- Top of a robotic hand's forearm: carries the wrist and leads 24 tendons (0.5 mm) into it. Five a year.
- Datum: wrist centre, z up. The wrist ring, 40.6 mm across its flats, swings ±15° about Y on 5 mm pins in bushes 7 mm across and 6 long. It needs stops just beyond.
- The palm bends ±30° about X on the ring and must clear the cap; at 40° its heel lands on a gable. Upright, the heel starts at z 17 (x ±33.5, y ±11), and two cheeks at x ±20.5 to ±28 reach down to z -6.
- Thrust on the two bushes: 881 N downward.
- Face plates, 2 mm thick, stand outside y ±32 with their tops at z -44; M4 holes at x ±36.5, z -52. Side walls end at z -63.5.
- Tendons rise outside: eight at each y ±36.75, pitch 3.8; four at each x ±47.75, pitch 8.
- Twenty go to the ring's middle (x ±6.6, y ±2.2), two to x ±17.8, y ±9, and two, doubled, to y ±17.8.
- Tendons are threaded by hand.

Twenty-four curved channels that converge on the wrist can't be drilled, so the cap is one resin print, made upright so that they drain.

Two gables hold the bushes. Each seat carries 881 / 2 / (7 x 6) = 10.5 MPa. Below them lie a 7 mm deck and 5 mm walls that fit between the face plates.

A comb on each face reaches over its plate and rests on the top edge, so the thrust doesn't hang on the screws alone. Wings do the guiding at the sides. Every channel turns inward on a 15 mm radius. The comb's open grooves end outside that curve, so no tendon slides over an edge there. In the deck and the ribs on it some lean on the upper rims of their holes: with the ring swung 15° to its side, each tendon to x ±17.8 turns about 3.5° over its rim, and the outermost to the ring's middle turn 1 to 1.5° over theirs. Sharp rims would chafe them, so the upper rims are rounded: to 1 mm for the two tendons to x ±17.8, and to 0.5 mm for the twenty to the ring's middle.

The side tendons press the wings inward; their roots therefore run on into both walls. A 40 x 22 mm opening in the deck gives access for threading. Four ledges stop the ring at 17°.

The part in FreeCAD (millimetres):

```python
"""Cap. Two gables for the wrist on a deck, a comb over each plate and a wing over each side."""

import math
import FreeCAD as App
import Part
from FreeCAD import Vector

GAP = 0.2
BOND = 0.1
TENDON_D = 0.5
CHEEK_X = (20.5, 28)
RING_FLATS = 40.6
RING_Z = (-4.3, 5)
CORE_WEB = 3.2
PIVOT_D = 5
BUSH_D = 7
BUSH_SEAT = CHEEK_X[0] + 0.6
GRID_PITCH = 2.2
BEND_HOLE = (3.9, 17.8)
SWAY_X = 17.8
SWAY_Y = 9
SWAY_Z = 2.8
SWAY_STOP = 17
CAP_W, CAP_D, CAP_WALL, CAP_SHOULDER, CAP_TOP, CAP_FOOT, CAP_CREST = 82, 64, 5, -26, 7.5, -60, 23
CAP_DECK, GABLE_Y = (-35, -28), 27.5
COMB_W, COMB_Y, COMB_PITCH, COMB_END, COMB_KNEE, BEND_KNEE = 36, 40, 3.8, -52, -39, -44
COMB_FLOOR = 36.1  # of the open grooves; the channels' knees lie whole beneath it, so no tendon slides over an edge there
WING_X, WING_W, WING_PITCH, WING_END, WING_KNEE = 49.5, 42, 8, -63, -58
CAP_SCREW_X, CAP_SCREW_Z, CAP_RISE = 36.5, -52, 44
KNEE_R, STOP_X, STOP_Y, STOP_FOOT = 15, (7, 13), (16, 23), -13
WING_ROOT = -43  # the tendons press each wing inward; down to here, clear of the nuts' spanner, it runs on into both walls
SWAY_RIM_R, RIM_R = 1, 0.5  # of the holes' upper rims, over which tendons turn as the ring swings: to its sides, and to its middle
PLATE_W = 90
SHEET = 2
ROD_D = 2.5
M4_CLEAR = 4.5
HALVES = (0, 180)  # cap and forearm are the same from behind
GROOVES = [["ring right", "ring extensor", "middle left", "wrist flexor", "index left", "middle extensor", "thumb left", "thumb extensor",
            "index right", "index extensor", "wrist right", "index flexor"],
           ["middle right", "ring flexor", "ring left", "wrist extensor", "little right", "little left", "little extensor", "thumb right",
            "thumb flexor", "little flexor", "wrist left", "middle flexor"]]
GROOVE_HOLES = [(-3, -1), (-2, -1), (-1, -1), None, (0, -1), (1, -1), (2, -1), (3, -1), (1.5, 0), (2.5, 0), None, (0.5, 0)]  # its hole in the wrist


def rounding(a, corner, b, radius):
    """Start, middle and end of the arc that rounds the corner between a and b."""
    before, after = (corner - a).normalize(), (b - corner).normalize()
    half_angle = before.getAngle(after) / 2
    reach = radius * math.tan(half_angle)
    inward = (after - before).normalize()
    return corner - before * reach, corner + inward * (radius / math.cos(half_angle) - radius), corner + after * reach


def outline(points, radius=0):
    """A polygon, with its corners rounded if a radius is given."""
    corners = [Vector(u, v, 0) for u, v in points]
    if not radius:
        return Part.Face(Part.makePolygon([*corners, corners[0]]))
    arcs = [rounding(a, corner, b, radius) for a, corner, b in zip([corners[-1], *corners], corners, [*corners[1:], corners[0]])]
    edges = []
    for arc, following in zip(arcs, [*arcs[1:], arcs[0]]):
        edges += [Part.Arc(*arc).toShape(), Part.makeLine(arc[2], following[0])]
    return Part.Face(Part.Wire(edges))


def centred(length, width, radius=0):
    u, v = length / 2, width / 2
    return outline([(-u, -v), (u, -v), (u, v), (-u, v)], radius)


def along_x(face, x0, x1):
    """Extrudes a face drawn in (y, z)."""
    face.Placement = App.Placement(Vector(x0, 0, 0), App.Rotation(Vector(1, 1, 1), 120))
    return face.extrude(Vector(x1 - x0, 0, 0))


def along_y(face, y0, y1):
    """Extrudes a face drawn in (x, z)."""
    face.Placement = App.Placement(Vector(0, y0, 0), App.Rotation(Vector(1, 0, 0), 90))
    return face.extrude(Vector(0, y1 - y0, 0))


def along_z(face, z0, z1):
    """Extrudes a face drawn in (x, y)."""
    return face.translated(Vector(0, 0, z0)).extrude(Vector(0, 0, z1 - z0))


def half_turn(shape, angle):
    return shape.rotated(Vector(0, 0, 0), Vector(0, 0, 1), angle)


def channel(corners, radius, d):
    """The round passage along a rounded way."""
    start, knee, end = corners
    arc = rounding(start, knee, end, radius)
    way = Part.Wire([Part.makeLine(start, arc[0]), Part.Arc(*arc).toShape(), Part.makeLine(arc[2], end)])
    mouth = Part.Wire(Part.makeCircle(d / 2, start, knee - start))
    return way.makePipeShell([mouth], True, False)


def ring_hole(groove):
    """Where a groove's tendon turns up into the wrist ring."""
    if hole := GROOVE_HOLES[groove]:
        return Vector(hole[0] * GRID_PITCH, hole[1] * GRID_PITCH, -CORE_WEB / 4)
    return Vector(0, -BEND_HOLE[1], -2) if groove < 8 else Vector(SWAY_X, SWAY_Y, SWAY_Z)


def cap_corners(groove):
    """A tendon's way from the mouth of its groove, by the knee inside the comb or wing, to the ring."""
    off = ROD_D + TENDON_D / 2
    if groove < 8:
        x, y, end, knee = (groove - 3.5) * COMB_PITCH, -CAP_D / 2 - SHEET - off, COMB_END, COMB_KNEE if GROOVE_HOLES[groove] else BEND_KNEE
    else:
        x, y, end, knee = PLATE_W / 2 + off, (groove - 9.5) * WING_PITCH, WING_END, WING_KNEE
    return [Vector(x, y, end - 1), Vector(x, y, knee), ring_hole(groove)]


def bush_seat(side):
    """The stepped bore of a gable, along Y from the wrist's centre."""
    way, r, (inside, outside) = PIVOT_D / 2 + 0.3, (BUSH_D + BOND) / 2, CHEEK_X
    profile = [(0, inside), (way, inside), (way, BUSH_SEAT), (r, BUSH_SEAT), (r, outside - 0.3), (r + 0.3, outside), (r + 0.3, outside + 1), (0, outside + 1)]
    face = Part.Face(Part.makePolygon([Vector(0, side * v, u) for u, v in [*profile, profile[0]]]))
    return face.revolve(Vector(0, 0, 0), Vector(0, 1, 0), 360)


x, y, inner, crest = CAP_W / 2, CAP_D / 2, RING_FLATS / 2 + GAP, CAP_CREST / 2
eave = CAP_SHOULDER + x - crest
wall = [(y, CAP_FOOT), (y, CAP_SHOULDER), (GABLE_Y, eave), (inner + 1.5, CAP_TOP), (inner, CAP_TOP), (inner, -7), (y - CAP_WALL, CAP_DECK[1]), (y - CAP_WALL, CAP_FOOT)]
gable = [(x, CAP_FOOT), (x, CAP_SHOULDER), (crest, eave), (crest, CAP_TOP)]
rib = [(24, -12), (12, -23), (12, -29), (28, -29)]
back = y + SHEET + GAP
comb = [(y - 1, -27), (COMB_Y, -31), (COMB_Y, -41.5), (COMB_Y - 1.5, COMB_END), (back + 0.5, COMB_END), (back, COMB_END + 1), (back, -CAP_RISE), (y - 1, -CAP_RISE)]
tilt = math.radians(SWAY_STOP)
ledge = [*[(u, RING_Z[0] / math.cos(tilt) - u * math.tan(tilt)) for u in STOP_X], *[(u, STOP_FOOT) for u in STOP_X[::-1]]]
wing = [(21, -34), (32, -34), (44, -49.5), (WING_X, -55.5), (WING_X, WING_END), (43, WING_END)]
wing_side = [(y - 1, CAP_DECK[1]), (y - 1, WING_ROOT), (WING_W / 2, WING_ROOT), (WING_W / 2, WING_END - 1)]  # wide at the root, narrow below

gables = along_y(outline([*gable, *[(-u, z) for u, z in gable[::-1]]]), -y, y)
walls = [along_x(outline([(side * u, z) for u, z in wall]), -x, x).common(gables) for side in (1, -1)]
deck = Part.makeBox(2 * x - 3, 2 * y - 2, CAP_DECK[1] - CAP_DECK[0], Vector(1.5 - x, 1 - y, CAP_DECK[0]))
deck = deck.cut(along_z(centred(40, 22, 3), *CAP_DECK))  # the tendons are threaded into the ring's middle through it
wing_span = along_x(outline([*wing_side, *[(-v, z) for v, z in wing_side[::-1]]]), -WING_X - 1, WING_X + 1)
solids = [walls[1], deck]
for side in (1, -1):
    solids.append(along_x(outline([(side * u, z) for u, z in rib]), -20, 20))
    solids.append(along_x(outline([(side * u, z) for u, z in comb]), -COMB_W / 2, COMB_W / 2))
    solids.append(along_y(outline([(side * u, z) for u, z in wing], 1), 1 - y, y - 1).common(wing_span))
    for v in (1, -1):  # the ring lands on these at the ends of its sideways swing
        solids.append(along_y(outline([(side * a, z) for a, z in ledge]), v * STOP_Y[0], v * STOP_Y[1]))
piece = walls[0].multiFuse(solids).removeSplitter()

for side in (1, -1):
    piece = piece.cut(bush_seat(side))
piece = piece.cut(Part.makeBox(5.8, 2 * y, CAP_TOP, Vector(-2.9, -y, 0)))
for side in (1, -1):
    for u in (CAP_SCREW_X, -CAP_SCREW_X):
        piece = piece.cut(Part.makeCylinder(M4_CLEAR / 2, CAP_WALL, Vector(u, side * (y - CAP_WALL), CAP_SCREW_Z), Vector(0, side, 0)))
for groove, hole in enumerate(GROOVE_HOLES):
    passage = channel(cap_corners(groove), KNEE_R, 1.5 if hole else 2)
    for half in HALVES:
        piece = piece.cut(half_turn(passage, half))
_, knee, hole = cap_corners(GROOVES[0].index("wrist flexor"))
parting = Part.makeLoft([centred(1.2, 1.2).OuterWire.translated(knee + (hole - knee) / 8),
                         centred(2 * BEND_HOLE[0] + 2, 1.8).OuterWire.translated(hole)], True)
for half in HALVES:  # a bending tendon's two strands part here
    piece = piece.cut(half_turn(parting, half))
open_groove = along_z(centred(2.2, 2 * (COMB_Y - COMB_FLOOR), 0.8), COMB_END, COMB_END + 10)
for side in (1, -1):  # the combs' open grooves
    for k in range(8):
        piece = piece.cut(open_groove.translated(Vector((k - 3.5) * COMB_PITCH, side * COMB_Y, 0)))
for radius, low, high in ((SWAY_RIM_R, 6, 7), (RIM_R, 4, 6)):  # the upper rims on deck and ribs; their length tells the 2 mm holes from the 1.5 mm ones
    rims = [wire for face in piece.Faces for wire in face.Wires
            if not wire.isSame(face.OuterWire) and low < wire.Length < high and wire.Vertexes[0].Z > CAP_DECK[1] - GAP]
    piece = piece.makeFillet(radius, [edge for wire in rims for edge in wire.Edges])

result = piece
Part.show(result)
```
